This is the visible neck of a reception robot, between chest and chin. Heights are above the floor, radii from the neck's upright axis.

- Chest: two shells, 3 mm thick, leave a round hole of 84 mm at the top, near 1,296 mm. The part is fitted from above and must come off again without tools.
- Head: nods 15 degrees each way about a level axis at 1,350 mm, and turns. The chin's opening is 113 mm across, its edge near 1,340 mm. No finger should get between chin and neck: keep the gap under 4 mm in every position.
- Inside: the part slides down over a neck mechanism that reaches 39.1 mm from the axis.
- A camera with a 10 mm snap-in barrel looks forward at 1,306 mm; its clips grip 7 mm and its bezel is 14 mm.
- Painted look, daily wiping, 150 a year.

A constant gap to a nodding chin calls for a ball centred on the nodding axis. The collar is part of a sphere of 54 mm radius, from 1,322 to 1,362 mm high, so the chin's edge, at 56.5 mm radius, stays over it through the whole nod.

Below, the neck flares to meet the chest, and a spigot of 41.7 mm radius drops into the 84 mm hole. Its inside radius, 39.7 mm and 39.2 at the snap arms, passes the mechanism. Four snap arms, 2.5 mm thick, carry barbs that reach 1 mm under the shells; their ramps let go at a firm pull. Bent by 1 mm at about 20 mm from the root, an arm strains 1.5 x 2.5 x 1/20² = 0.9 %, which PA12 takes repeatedly.

Ball, snap arms and a sideways camera boss in one piece would need a mould with several slides. At 150 a year I sinter it, then sand and paint it. The boss gives the camera's bezel a flat seat 52 mm in front of the axis. It stands 2 mm proud of the neck at the camera's height, and about 4 mm at its upper edge.

The part in CadQuery (millimetres):

```python
"""Neck sleeve. Its collar is a ball about the pitch axis that the chin's edge never leaves: the gap stays under 4 from stop to stop."""

import math
import cadquery as cq

BODY_ROWS = ((405, 120, 120, 120, 2), (470, 120, 119, 120, 2), (540, 124, 117, 120, 2), (610, 137, 120, 124, 2.1),
             (680, 158, 125, 130, 2.2), (745, 165, 125, 131, 2.2), (810, 155, 117, 121, 2.2), (876, 131, 103, 104, 2.2),
             (940, 120, 96, 95, 2.2), (1020, 126, 100, 96, 2.3), (1100, 139, 110, 100, 2.4), (1165, 151, 112, 100, 2.5),
             (1215, 163, 104, 94, 2.6), (1250, 164, 92, 85, 2.6), (1276, 152, 77, 73, 2.5), (1289, 123, 61, 59, 2.3),
             (1296, 75, 44, 43, 2.1), (1299, 28, 24, 24, 2))
PRINT_WALL = 2.5
SEAM = 0.3
BOND = 0.1
NECK_HOLE = 84
CAMERA_Z = 1306
CAMERA_HOLE = 10
NECK_R, NECK_FOOT_R, NECK_FOOT_Z, NECK_TOP = 45.5, 56, 1288, 1362
COLLAR_R, COLLAR_Z = 54, 1322
SNAP_T, SNAP_ARC, SNAP_BARB, SNAP_Z, SNAP_ROOT_Z = 2.5, 22, 1, 1294, 1311
PITCH_Z = 1350


def sind(angle):
    return math.sin(math.radians(angle))


def cosd(angle):
    return math.cos(math.radians(angle))


def batten(rows):
    """A fair curve (natural cubic spline) through the rows: gives the row at any share of its length."""
    steps = [math.dist(a[:3], b[:3]) for a, b in zip(rows, rows[1:])]
    run = [0]
    for step in steps:
        run.append(run[-1] + step)
    bows = [[0] * len(rows[0]) for _ in rows]
    for _ in range(30):
        for k in range(1, len(rows) - 1):
            g, h = steps[k - 1], steps[k]
            bows[k] = [(6 * ((c - b) / h - (b - a) / g) - g * p - h * q) / (2 * (g + h)) for a, b, c, p, q in zip(*rows[k - 1:k + 2], bows[k - 1], bows[k + 1])]

    def row(share):
        k = min(max(sum(r <= share * run[-1] for r in run) - 1, 0), len(steps) - 1)
        t = (share * run[-1] - run[k]) / steps[k]
        return [(1 - t) * a + t * b - t * (1 - t) * steps[k] ** 2 * ((2 - t) * p + (1 + t) * q) / 6 for a, b, p, q in zip(rows[k], rows[k + 1], bows[k], bows[k + 1])]
    return row


def oval(turn, fullness):
    r = (abs(cosd(turn)) ** fullness + abs(sind(turn)) ** fullness) ** (-1 / fullness)
    return r * cosd(turn), r * sind(turn)


body_row = batten(BODY_ROWS)


def body_form(share, turn):
    z, half, front, back, fullness = body_row(share)
    u, v = oval(turn + 45, fullness)
    return cq.Vector(half * u, v * (back if v > 0 else front), z)


def torso_form(share, turn):
    return body_form(0.22 + 0.78 * share, turn)


SECTIONS = {torso_form: (40, 24)}


def skin(form, inset=0):
    """The solid lofted through a form's sections; with an inset, the room that lies so far under its surface."""
    count, around = SECTIONS[form]
    sections = []
    for i in range(count):
        s, points = i / (count - 1), []
        for t in (360 * j / around for j in range(around)):
            out = (form(s, t + 0.1) - form(s, t - 0.1)).cross(form(s + 0.001, t) - form(s - 0.001, t)).normalized()
            points.append(form(s, t) - out * inset)
        if i in (0, count - 1):  # the ends stay flat
            way = (form(s, 120) - form(s, 0)).cross(form(s, 240) - form(s, 0)).normalized()
            level = sum(p.dot(way) for p in points) / around
            points = [p + way * (level - p.dot(way)) for p in points]
        edge = cq.Edge.makeSpline(points, periodic=True, parameters=list(range(around + 1)))
        sections.append(cq.Wire.assembleEdges([edge]))
    return cq.Solid.makeLoft(sections)


CAMERA_AT = cq.Workplane("XZ", origin=(0, -52, CAMERA_Z))

spigot, low = NECK_HOLE / 2 - SEAM, NECK_FOOT_Z - 2
ball = lambda r, z: (math.sqrt(r ** 2 - (z - PITCH_Z) ** 2), z)
outside, inside = ([ball(COLLAR_R - wall, z) for z in (COLLAR_Z + wall / 2, PITCH_Z, NECK_TOP)] for wall in (0, PRINT_WALL))
barb = NECK_HOLE / 2 + SNAP_BARB

# its barb catches under the shells, and its ramp lets go at a firm pull
arm = (
    cq.Workplane("XZ")
    .polyline([(spigot - SNAP_T, low), (spigot - 0.5, low), (barb, low + 5), (barb, SNAP_Z - barb + spigot), (spigot, SNAP_Z), (spigot, SNAP_ROOT_Z),
               (NECK_R + 1.5, SNAP_ROOT_Z), (NECK_R + 1.5, SNAP_ROOT_Z + 3), (spigot - SNAP_T, SNAP_ROOT_Z + 3)])
    .close()
    .revolve(SNAP_ARC, (0, 0, 0), (0, 1, 0))
)

neck = (
    cq.Workplane("XZ")
    .moveTo(*outside[2])
    .lineTo(0, NECK_TOP)
    .lineTo(0, NECK_FOOT_Z)
    .lineTo(NECK_FOOT_R, NECK_FOOT_Z)
    .threePointArc((NECK_R + 4.5, CAMERA_Z), outside[0])
    .threePointArc(outside[1], outside[2])
    .close()
    .revolve(360, (0, 0, 0), (0, 1, 0))
    .cut(cq.Workplane(obj=skin(torso_form, -BOND)))
)

# the spigot
neck = neck.union(
    cq.Workplane("XZ")
    .polyline([(0, low), (spigot - 1, low), (spigot, low + 2), (spigot, CAMERA_Z), (0, CAMERA_Z)])
    .close()
    .revolve(360, (0, 0, 0), (0, 1, 0))
)

neck = neck.cut(
    cq.Workplane("XZ")
    .moveTo(*inside[2])
    .lineTo(0, NECK_TOP)
    .lineTo(0, low)
    .lineTo(spigot - 2, low)
    .lineTo(spigot - 2, low + 15)
    .lineTo(NECK_R + 2, low + 15)
    .lineTo(*inside[0])
    .threePointArc(inside[1], inside[2])
    .close()
    .revolve(360, (0, 0, 0), (0, 1, 0))
)

neck = neck.cut(
    cq.Workplane("XY", origin=(0, 0, low))
    .polarArray(spigot - 2, 45, 360, 4)
    .rect(8, 19)
    .extrude(16)
)
for k in range(4):
    neck = neck.union(arm.rotate((0, 0, 0), (0, 0, 1), 45 - SNAP_ARC / 2 + 90 * k))

neck = (
    neck
    .union(CAMERA_AT.circle(CAMERA_HOLE / 2 + 2.5).extrude(-7))
    .cut(CAMERA_AT.circle(CAMERA_HOLE / 2 + 2.2).extrude(4))
    .cut(CAMERA_AT.circle(CAMERA_HOLE / 2 + 0.1).extrude(-16))
)

result = neck
```
